Two crank hubs, one for each deck of a changeover switch, swing 86° on a common fixed axis between frame plates; 3,000 such axes are needed a year, greased and indoors. Measured from the rear plate's front face, the front plate starts at 142 mm, both plates are 2.5 mm thick with 8 mm reamed holes, and a middle plate at 99.5 to 102 mm has a 10.1 mm hole. The hubs, bored 10 mm, lie at 12 to 25.5 mm and 114 to 127.5 mm with a 1.6 mm washer in front of each, go on from the front, may float 0.4 mm lengthwise, and press sideways with up to 860 N from a hand's drive plus 355 N from a spring, one hub at a time.

The hubs go on from the front, so the rod has one running diameter, 9.96 mm, and no collars. Clips in four grooves, 8 mm in diameter, hold the hubs instead, with 0.2 mm free at each side.

The grooves are also the weak points. With 1,215 N on the rear hub, the middle plate takes 1,215 × 20 / 102 = 238 N. At the groove 73 mm from it, that gives 238 × 73 / 50 mm³ = 347 MPa. Mild steel would yield, so the rod is 42CrMo4, tempered to 30 HRC.

Both ends are turned down to 7.96 mm spigots for the plates' holes. The body between them is 141.8 mm long, so the plates trap it with 0.2 mm of play and it needs no fastener. It is turned from bright bar, then ground centreless, which gives both hubs the same smooth, straight surface, and zinc plated where it does not run.

The part in build123d (millimetres):

```python
"""Pivot rod. Z runs forward along it; the rear plate's front face, from which the brief measures, is at Z = 48."""

from math import radians, sin, tan
from build123d import *

PLAY = 0.2  # a side, on moulded and laser-cut faces
RUN = 0.04  # off a shaft that turns in its bore
LEAD, EDGE, ROOT = 0.5, 0.3, 0.4  # chamfer on a shaft's end, on a shoulder or a bore's mouth, and a shoulder's root radius
PLATE = 2.5  # brackets and frame plates
LEVER = 4  # sliders, cranks, forks, lock bolt and lock disc
DECK_PITCH = 102
REAR = 48  # depth of the back of deck I
FRONT = REAR + DECK_PITCH  # the same of deck II
DECKS = [(REAR, 1), (FRONT, -1)]  # each with the way along X in which its carrier closes
CONTACT_PLANE = 38
CARRIER_DEPTH = 17
MOTOR_PLATE = REAR - PLATE
FRONT_PLATE = 190
SLIDER_PLANE = CONTACT_PLANE - CARRIER_DEPTH - LEVER
PIVOT_ROD = 10
PIN = 8
CRANK_PLANE = -5
FORK_PLANE = 4.5
HUB_WASHER = (10.5, 18, 1.6)
HUB_CLIP = (8, 16, 1)
HUB_CLIP_Z = (CRANK_PLANE - PLAY - HUB_CLIP[2], FORK_PLANE + LEVER + HUB_WASHER[2] + PLAY)


def outline(corners, plane=Plane.XY):
    """A sketch through corners (x, y), or (x, y, radius) where they are rounded."""
    if sum(a[0] * b[1] - b[0] * a[1] for a, b in zip(corners, corners[1:] + corners[:1])) < 0:
        corners = corners[::-1]
    turns = []
    for before, corner, after in zip(corners[-1:] + corners, corners, corners[1:] + corners[:1]):
        point, radius = Vector(corner[:2]), sum(corner[2:])
        back, on = (Vector(before[:2]) - point).normalized(), (Vector(after[:2]) - point).normalized()
        half = radians(back.get_angle(on)) / 2
        crown = point + (back + on).normalized() * (radius / sin(half) - radius) if radius else point
        turns.append([point + back * radius / tan(half), crown, point + on * radius / tan(half)] if radius else [point])
    edges = []
    for turn, following in zip(turns, turns[1:] + turns[:1]):
        if len(turn) > 1:
            edges.append(Edge.make_three_point_arc(*turn))
        if (following[0] - turn[-1]).length > 1e-6:
            edges.append(Edge.make_line(turn[-1], following[0]))
    with BuildSketch(plane) as sketch:
        add(Face(Wire(edges)))
    return sketch.sketch


def oblong(x0, x1, y0, y1, radius=0):
    return [(x0, y0, radius), (x1, y0, radius), (x1, y1, radius), (x0, y1, radius)]


def turned(profile, mode=Mode.ADD):
    """A body of revolution about Z through (radius, z)."""
    revolve(outline(profile, Plane.XZ), Axis.Z, mode=mode)


def shaft_outline(steps, start, lead=LEAD, root=ROOT):
    """(radius, z) along a shaft of steps (diameter, end), with a lead-in at both ends and eased shoulders."""
    points = [(steps[0][0] / 2 - lead, start), (steps[0][0] / 2, start + lead)]
    for (before, z), (after, _) in zip(steps, steps[1:]):
        small, large, way = min(before, after) / 2, max(before, after) / 2, 1 if after > before else -1
        points += [(small, z, root), (large - EDGE, z), (large, z + way * EDGE)][::way]
    last, end = steps[-1]
    return [*points, (last / 2, end - lead), (last / 2 - lead, end)]


def shaft(points, mode=Mode.ADD):
    turned([(0, points[0][1]), *points, (0, points[-1][1])], mode)


def groove_width(clip):
    return clip[2] + 0.05  # DIN 6799


def groove(clip, z):
    turned(oblong(clip[0] / 2, clip[1] / 2, z, z + groove_width(clip)), Mode.SUBTRACT)


PIVOT_SHAFT = shaft_outline([(PIN - RUN, REAR), (PIVOT_ROD - RUN, FRONT_PLATE - PLAY), (PIN - RUN, FRONT_PLATE + PLATE)], MOTOR_PLATE)
HUB_GROOVES = [depth + SLIDER_PLANE + z for depth, _ in DECKS for z in HUB_CLIP_Z]

with BuildPart() as part:
    shaft(PIVOT_SHAFT)
    for z in HUB_GROOVES:
        groove(HUB_CLIP, z)

result = part.part
```
